Gas at up to 1,600 °C and 23 bar leaves the combustors and must be turned onto the first turbine wheel. Forty-eight fixed vanes do this, cast as eight segments of six; we need 96 segments a year.

Lengths run rearward from the row's front face, radii from the shaft. The row is 220 mm long, between gas walls at radii 1,130 and 1,400 mm. A T groove in the surrounding shell, centred at 110 mm, holds the segment: 164.4 mm wide at the neck, 184.4 mm at the head, which is 20.4 mm high. Its floor, at radius 1,508 mm there, rises 14.2 degrees toward the rear. A 30 mm rod along the floor, at mid segment, takes the turning force of about 60 kN.

Cooling air at 480 °C enters through the groove's floor. Some must also reach the wheel's rim under the inner wall. In front, a ring seal presses rearward at radii 1,042 to 1,082 mm; fixed parts under the row reach radius 1,042 mm. From 194 mm on, the turning wheel's wings reach under the row too, up to radius 1,093 mm. The segments grow as they heat.

Hollowed vanes between two curved bands are a job for investment casting; hooks, notch and passages are machined afterwards. Alloy 625 casts well and resists the gas, but it is weak when so hot, so continuous service at full firing calls for a precipitation-hardened alloy.

The outer band hangs by two 16 mm rails with lips. The 132 mm channel between them spreads the air to all six vanes. A 30.5 mm notch through both rails takes the rod.

Each vane has a 274 mm chord and is 47 mm thick, which leaves room for seven passages of 12 to 22 mm. The middle one goes on as a 10 mm hole through the inner band and purges the wheel's rim. The others end 8 mm short of the inner wall; film holes drilled afterwards let their air out.

Set at 58 degrees, the vanes reach past the segment's ends. There they stand 2 mm clear of the neighbours' bands. Segments lie 0.3 degrees apart, to grow.

A 25 mm rail down to radius 1,050 mm gives the seal its face.

The part in build123d (millimetres):

```python
"""Nozzle segment 1.

x runs forward along the shaft, and the row's front face lies at x = -1381. Clock angles run from +y toward +z.
"""

from math import atan2, cos, degrees, radians, tan
from typing import NamedTuple
from build123d import *

FINE_PITCH = {18: 1.5, 60: 2, 72: 6, 90: 6}
PITCH = {12: 1.75, 16: 2, 20: 2.5, 24: 3, 27: 3, 30: 3.5, 36: 4, 42: 4.5, 48: 5, 56: 5.5, 64: 6} | FINE_PITCH  # ISO 261
NEAR, FAR = SIDES = (-1, 1)
DOWN = (Align.CENTER, Align.CENTER, Align.MAX)


class Holes(NamedTuple):
    """Like holes. Each spot lies in a mouth, with z pointing out of the metal."""
    spots: list
    d: float
    depth: float
    kind: str = "drill"  # or "point": drawn with the drill's cone; "bore"; or "tap": then depth is the thread's
    seat: tuple = ()  # counterbore: diameter, depth
    through: bool = False
    faced: float = 0  # on a casting, a pad so wide round the mouth is milled flat for the bolt's head

    def drilled_on(self, d, depth):
        """These tapped holes, and finer ones from their floors on to that depth."""
        floor = self.depth + 3 * PITCH[self.d]
        return [self, Holes([s * Pos(0, 0, -floor) for s in self.spots], d, depth - floor)]

    def within(self, half):
        return self._replace(spots=[s for s in self.spots if (s * Pos(0, 0, -self.depth / 2)).position.Z * half > 0])


class Row(NamedTuple):
    """A row of airfoils. Thickness and camber are parts of the chord; twist is added to the stagger at the tip."""
    x: float
    width: float
    count: int
    stagger: float = 0
    twist: float = 0
    thick: float = 0.09
    camber: float = 0.06
    fill: float = 0.86  # the airfoil's share of the width
    taper: float = 0.5  # what a twisted one keeps of its thickness at the tip


class Slots(NamedTuple):
    """Like slots along the shaft; the outline is that of an upright one."""
    outline: list
    front: float
    rear: float
    angles: list


class Rods(NamedTuple):
    """Lock rods, screwed into a casing's end. Each crosses its grooves along their floors, in a notch of one segment of every ring, which it keys."""
    floor: list  # the cone of the floors, from front to rear
    mouth: float
    length: float
    d: int
    thread: int
    angles: list

    def at(self, x):
        """A spot on each, with z toward the mouth."""
        (front, front_r), (rear, rear_r) = self.floor
        way = 1 if self.mouth == front else -1
        lean = degrees(atan2(way * (front - rear), way * (front_r - rear_r)))
        return [radial(x, radius_at(self.floor, x) - 0.6 * self.d, a) * Rot(0, lean, 0) for a in self.angles]

    def heads(self):
        return [spot * Pos(0, 0, -self.thread / 6) for spot in self.at(self.mouth)]

    def holes(self):
        mouths = [head * Pos(0, 0, self.thread / 2) for head in self.heads()]
        return Holes(mouths, self.thread, 1.75 * self.thread, "tap").drilled_on(self.d, self.length + self.thread)


def clock(angle):
    return Rot(angle - 90, 0, 0)


def radial(x, r, angle):
    """A spot whose z points away from the shaft."""
    return clock(angle) * Pos(x, 0, r)


def axial(x, r, angle, way=1):
    """A spot whose z points along the shaft."""
    return radial(x, r, angle) * Rot(0, 90 * way, 0)


def spaced(count, first=None):
    """Even clock angles, astride the casing split unless the first is given."""
    return [(180 / count if first is None else first) + 360 * k / count for k in range(count)]


def both_ends(points, middle=0):
    """A half outline and its image across the second axis."""
    return [*[(middle + u, v, *r) for u, v, *r in points], *[(middle - u, v, *r) for u, v, *r in reversed(points)]]


def radius_at(line, x):
    """The radius at x of a wall that is listed from front to rear."""
    (x0, r0), (x1, r1) = next((pair for pair in zip(line, line[1:]) if x >= pair[1][0]), line[-2:])
    return r0 + (r1 - r0) * (x - x0) / (x1 - x0)


def stretch(line, front, rear, off=0):
    """That wall from front to rear, moved outward by off."""
    return [(x, radius_at(line, x) + off) for x in (front, *[x for x, _ in line if rear < x < front], rear)]


PLAY, SEGMENT_GAP = 0.2, 0.01  # round the hook in its groove; degrees between segments as first turned, before their ends are cut back
HOOK_NECK, HOOK_HEAD, HOOK_LIP = 25, 20, 10
HOT_TIP = [(-1380, 1400), (-1815, 1400), (-2045, 1520), (-2290, 1520), (-2550, 1680), (-2820, 1680), (-3140, 1860), (-3435, 1860)]
SHELL_FRONT, SHELL_REAR = HOT_TIP[0][0], HOT_TIP[-1][0]
HOT_HUB = 1130
FIN_GAP = {2: 8, 3: 10, 4: 12}
SEGMENTS = 8  # the airfoils of an eighth of a row are one casting
HOT_SEGMENT_GAP = 0.3  # degrees to an eighth, that close as the rings heat; air purges them, without strip seals
HOT_RODS = Rods([(SHELL_FRONT, 1480), (SHELL_REAR, 2000)], SHELL_REAR, 2090, 30, 36, spaced(SEGMENTS))  # a nozzle segment presses on its rod with 60 kN
NOZZLES = {1: Row(-1491, 220, 48, -58, 0, 0.17, -0.11, 0.66), 2: Row(-1930, 230, 40, -58, 0, 0.17, -0.11, 0.64),
           3: Row(-2420, 260, 40, -52, 0, 0.14, -0.11, 0.7), 4: Row(-2980, 320, 40, -44, 0, 0.11, -0.11, 0.72)}  # throats of 0.4, 0.8, 1.7 and 3.1 m2
COVER_R = 985
FIN_R = 1001
NOZZLE_AIR = {1: [(0.32, 16), (0.22, 20), (0.11, 22), (0, 22), (-0.13, 22), (-0.26, 18), (-0.38, 12)],
              2: [(0.3, 14), (0.16, 20), (0, 20), (-0.18, 18), (-0.36, 12)], 3: [(0.26, 14), (0, 20), (-0.28, 14)], 4: []}
PASSAGE_FAN, NOZZLE_LAG, PURGE_D = 0.9, {1: 0.5, 2: 0, 3: 0, 4: 0}, 10
FEED_D = {1: 70, 2: 50, 3: 40}
FILM_COOLED = (1, 2)
BAND, RAIL_T, RAIL_W, COOLED_RAIL_W = 25, 16, 80, 164  # between a segment's two rails lies its air channel
DIAPHRAGM_T, SEAL_LAND_W, SEAL_RAIL_R = 40, 170, 1050
CLAMP_R = 510
TURBINE_R = 2150


def section(points, plane=Plane.XY):
    """A closed outline; a third number rounds that corner."""
    with BuildSketch(plane) as sketch:
        Polygon(*[p[:2] for p in points], align=None)
        for u, v, r in (p for p in points if len(p) == 3):
            fillet(sketch.vertices().sort_by_distance((u, v, 0))[0], r)
    return sketch.sketch


def airfoil(chord, thick, camber, place, sharp=False):
    """Two arcs, a round nose toward +x and a blunt tail, about the middle of the camber line."""
    nose, tail, half = thick / (20 if sharp else 5), max(thick / 14, 0.6), thick / 2
    front, rear = chord / 2 - thick / 5, -chord / 2
    centre, ahead = Vector(front, -camber), Vector(chord, -4 * camber).normalized() * nose
    back, belly = [centre + ahead.rotate(Axis.Z, turn) for turn in (90, -90)]
    with BuildSketch(Plane(place)) as sketch:
        with BuildLine():
            ThreePointArc(back, (0, half), (rear, tail - camber))
            Line((rear, tail - camber), (rear, -tail - camber))
            ThreePointArc((rear, -tail - camber), (0, -half), belly)
            if sharp:  # transonic
                Line(belly, back)
            else:
                ThreePointArc(belly, centre + ahead * 0.7, back)
        make_face()
    return sketch.sketch


def bevelled(points):
    """Far from the shaft, small fillets of a section are drawn as bevels"""
    corners = []
    for before, here, after in zip(points[-1:] + points[:-1], points, points[1:] + points[:1]):
        if len(here) == 2 or here[2] > 100 or here[1] < CLAMP_R:
            corners.append(here)
            continue
        ways = [(Vector(*p[:2]) - Vector(*here[:2])).normalized() for p in (before, after)]
        leg = round(0.6 * here[2] / tan(radians(ways[0].get_angle(ways[1]) / 2)))
        corners += [(here[0] + way.X * leg, here[1] + way.Y * leg) for way in ways]
    return corners


def ring(points, arc=360, start=0, mode=Mode.ADD):
    """A section turned about the shaft, from a clock angle on."""
    revolve(section(bevelled(points), Plane(Rot(start, 0, 0))), Axis.X, arc, mode=mode)


def drill(patterns):
    """A tap drill runs three pitches past its thread."""
    tools = []
    for holes in (h for h in patterns if h.spots):
        steps = [holes.seat] if holes.seat else []
        steps.append((holes.d, holes.depth))
        if holes.kind == "tap" and not holes.through:
            steps.append((holes.d - PITCH[holes.d], holes.depth + 3 * PITCH[holes.d]))
        with BuildPart(mode=Mode.PRIVATE) as tool:
            for d, depth in steps:
                Cylinder(d / 2, depth, align=DOWN)
            if holes.kind == "point":
                with Locations((0, 0, -holes.depth)):
                    Cone(holes.d / 4, holes.d / 2, 0.15 * holes.d, align=DOWN)
        tools += [spot * tool.solid() for spot in holes.spots]
    if tools:
        add(tools, mode=Mode.SUBTRACT)


class Seat(NamedTuple):
    """Where a ring of segments hangs by its T hook: the middle, the width of the neck, and the cone of the groove's floor."""
    x: float
    width: float
    floor: list

    def on_floor(self, points):
        return [(x, radius_at(self.floor, x) + over) for x, over in points]

    def hook(self, play=0):
        """The head, from its rear lip over to its front one."""
        neck, head = self.width / 2 + play, self.width / 2 + HOOK_LIP + play
        return self.on_floor(both_ends([(-neck, -HOOK_HEAD - play), (-head, -HOOK_HEAD - play), (-head, play)], self.x))

    def groove(self):
        hook = self.hook(PLAY)
        return [*hook, *self.on_floor([(hook[k][0], -8 * HOOK_NECK) for k in (-1, 0)])]

    def floor_r(self):
        return round(radius_at(self.floor, self.x))

    def notches(self, segments):
        """A hot segment's notches for the rods. One that meets two has room to grow at the second."""
        rods, ends = HOT_RODS, [self.x + way * (self.width / 2 + HOOK_LIP + 1) for way in (1, -1)]
        low, high = sorted(round(radius_at(rods.floor, x)) for x in ends)
        return [Slots(both_ends([((rods.d + play) / 2, low - 1.2 * rods.d, 4), ((rods.d + play) / 2, high + 5)]), *ends, [angle])
                for angle, play in zip(rods.angles, (0.5, 24)) if angle < 360 / segments]


NOZZLE_WALLS = {stage: stretch(HOT_TIP, row.x + row.width / 2, row.x - row.width / 2) for stage, row in NOZZLES.items()}
SHROUD_WALLS = {stage: stretch(HOT_TIP, wall[-1][0] - 2, NOZZLE_WALLS[stage + 1][0][0] + 2 if stage + 1 in NOZZLES else SHELL_REAR + 1)
                for stage, wall in NOZZLE_WALLS.items()}
COOLED_WALLS = [*map(NOZZLE_WALLS.get, FEED_D), *map(SHROUD_WALLS.get, FILM_COOLED)]


def hot_seat(wall):
    return Seat((wall[0][0] + wall[-1][0]) / 2, COOLED_RAIL_W if wall in COOLED_WALLS else RAIL_W, HOT_RODS.floor)


def hot_band(wall):
    """The section of a shroud, or of a nozzle's outer band, with the channel between its rails."""
    seat, ((front, _), (rear, _)) = hot_seat(wall), wall
    hook, inside = seat.hook(), seat.width / 2 - RAIL_T
    rear_top, front_top = seat.on_floor(both_ends([(-inside, 0)], seat.x))
    channel = [rear_top, *stretch(wall, front_top[0], rear_top[0], BAND)[::-1], front_top]
    return [*wall, *stretch(wall, hook[0][0], rear, BAND)[::-1], *hook[:3], *channel, *hook[3:], *stretch(wall, front, hook[-1][0], BAND)[::-1]]


def faces_of(row):
    return row.x + row.width / 2, row.x - row.width / 2


def roots(slots, mode):
    with BuildPart(mode=Mode.PRIVATE) as one:
        extrude(section(slots.outline, Plane.YZ.offset(slots.rear)), slots.front - slots.rear)
    with Locations(*map(clock, slots.angles)):
        add(one.part, mode=mode)


def chord_of(row):
    return row.width * row.fill / cos(radians(row.stagger))


def profile_at(row, z, tip=False):
    """An airfoil's section at this height. A twisted one's tip is thinner, and has half the camber."""
    chord, (thick, camber, turn) = chord_of(row), (row.taper, 0.5, row.twist) if tip else (1, 1, 0)
    return airfoil(chord, chord * row.thick * thick, chord * row.camber * camber, Pos(row.x, 0, z) * Rot(0, 0, row.stagger + turn), row.twist > 0)


def blade(row, inner, outer):
    """One upright airfoil between two walls."""
    low, high = min(r for _, r in inner) - 30, max(r for _, r in outer) + 5
    with BuildPart() as piece:
        if row.twist:
            loft([profile_at(row, low), profile_at(row, high, tip=True)], ruled=True)
        else:
            extrude(profile_at(row, low), high - low)
        ring(inner + outer[::-1], 180, mode=Mode.INTERSECT)
    return piece.part


def segment(points, count, start=0, gap=SEGMENT_GAP, mode=Mode.ADD):
    """One of count segments of a ring, with a gap to its neighbours."""
    ring(points, 360 / count - gap, start + gap / 2, mode)


def share(angles, count):
    return angles[:len(angles) // count]


def notch(seat, segments):
    for slots in seat.notches(segments):
        roots(slots, Mode.SUBTRACT)


def on_camber(place, chord, camber, ahead):
    """The point of a camber line that lies so many chords ahead of its middle."""
    return (place * Pos(ahead * chord, -4 * camber * ahead ** 2, 0)).position


def nozzle_angles(stage):
    return [angle + NOZZLE_LAG[stage] for angle in share(spaced(NOZZLES[stage].count), SEGMENTS)]


def vane_line(stage, ahead, fan=1):
    """The ends, at the inner and the outer wall, of a line up the upright vane."""
    row = NOZZLES[stage]
    chord, place = chord_of(row), Pos(row.x, 0, 0) * Rot(0, 0, row.stagger)
    foot, top = [on_camber(place, chord, chord * row.camber, ahead * part) for part in (1, fan)]
    return foot + (0, 0, HOT_HUB), top + (0, 0, radius_at(HOT_TIP, top.X))


def nozzle_passages(stage):
    return [(d, *vane_line(stage, ahead, PASSAGE_FAN)) for ahead, d in NOZZLE_AIR[stage]]


def nozzle_air(stage):
    """Down each vane from the channel. The air leaves by the film holes, and under the inner band, where it purges the wheels' rims."""
    row, angles, holes = NOZZLES[stage], nozzle_angles(stage), []
    for d, foot, top in nozzle_passages(stage):
        mouths = [clock(a) * Plane(top, z_dir=top - foot).location * Pos(0, 0, BAND + d / 2) for a in angles]
        to_hub = round((top - foot).length) + BAND + d / 2
        if abs(foot.X - row.x) < 1:
            holes.append(Holes(mouths, PURGE_D if stage == 1 else d, to_hub + HOT_HUB - SEAL_RAIL_R, seat=(d, to_hub) if stage == 1 else ()))
        else:
            holes.append(Holes(mouths, d, to_hub + (-8 if stage in FILM_COOLED else 2 * BAND)))
    vents = [axial(row.x + DIAPHRAGM_T / 2, SEAL_RAIL_R + 20, a) for a in angles if holes and stage > 1]
    return [*holes, Holes(vents, 16, DIAPHRAGM_T / 2)]


def diaphragm(stage):
    """The inner band. The first has a rail for the ring seal in front; the others carry a land round the rotor's fins."""
    row, under, land_r = NOZZLES[stage], HOT_HUB - BAND, FIN_R + FIN_GAP.get(stage, 0)
    front, rear = faces_of(row)
    rail = [(front - BAND, under), (front - BAND, SEAL_RAIL_R), (front, SEAL_RAIL_R)]
    land = both_ends([(-DIAPHRAGM_T / 2, under), (-DIAPHRAGM_T / 2, land_r + BAND), (-SEAL_LAND_W / 2, land_r + BAND), (-SEAL_LAND_W / 2, land_r)], row.x)
    return [(front, HOT_HUB), (rear, HOT_HUB), (rear, under), *(rail if stage == 1 else [*land, (front, under)])]


def gas_walls(row, over, beyond=0):
    """The inner and the outer wall along a row, each moved into the metal by over."""
    front, rear = faces_of(row._replace(width=row.width + 2 * beyond))
    return [(front, HOT_HUB - over), (rear, HOT_HUB - over)], stretch(HOT_TIP, front, rear, over)


def nozzle_casting(stage):
    """The vanes overlap, so those at its ends reach over the neighbours' bands, and clear them."""
    row, (front, rear) = NOZZLES[stage], faces_of(NOZZLES[stage])
    foil = blade(row, *gas_walls(row, 8))
    with BuildPart() as piece:
        segment(hot_band(NOZZLE_WALLS[stage]), SEGMENTS)
        with Locations(*map(clock, nozzle_angles(stage))):
            add(foil)
        segment(diaphragm(stage), SEGMENTS)
        for wall, r in zip(gas_walls(row, -2, 1), (COVER_R, TURBINE_R)):
            for start in SIDES:
                segment([*wall, (rear - 1, r), (front + 1, r)], SEGMENTS, start * 360 / SEGMENTS, -HOT_SEGMENT_GAP, Mode.SUBTRACT)
    return piece.part


stage = 1

with BuildPart() as piece:
    add(nozzle_casting(stage))
    notch(hot_seat(NOZZLE_WALLS[stage]), SEGMENTS)
    drill(nozzle_air(stage))

result = piece.part
```
